The gantry beam of our panel machine is a hollow steel section, 152.4 x 304.8 mm outside with a 6.35 mm wall and 12.7 mm outer corner radii. It leans back 20 degrees, and its top end is sawn level, so the opening faces straight up into falling dust and chips.

Design the piece that closes it for good. Nothing is ever fitted through this end, and the closure carries no working load. It must not stick out past the beam's sides, because cables pass close by. The beam is painted afterwards. We need 25 a year.

Cut level, a beam leaning 20 degrees has an end face of 152.4 by 304.8 / cos 20 = 324 mm. The cap has to follow that longer rectangle, not the beam's square section.

I make it 149.4 x 321 mm, about 1.5 mm inside the beam's outline all round. That leaves a ledge on the 6.35 mm wall for a continuous weld, which seals the tube without standing out past its sides. The corners have an 11 mm radius, the beam's 12.7 mm less the same inset, so the ledge stays even.

The cap is laser-cut from 4.76 mm S235 plate, the beam's own kind of steel for the weld. As nobody needs to get inside, there are no holes or screws, and the paint covers the seam.

CAD program (CadQuery, mm):

```python
"""Upper beam cap."""

import math
import cadquery as cq

PLATE = 4.76
QUARTER = 6.35
GANTRY_TUBE = (152.4, 304.8, QUARTER)
LEAN = 20
COS = math.cos(math.radians(LEAN))

length = GANTRY_TUBE[0]
width = round(GANTRY_TUBE[1] / COS)

result = (
    cq.Workplane("XY")
    .box(length - 3, width - 3, PLATE, centered=(True, True, False))
    .edges("|Z")
    .fillet(11)
)
```
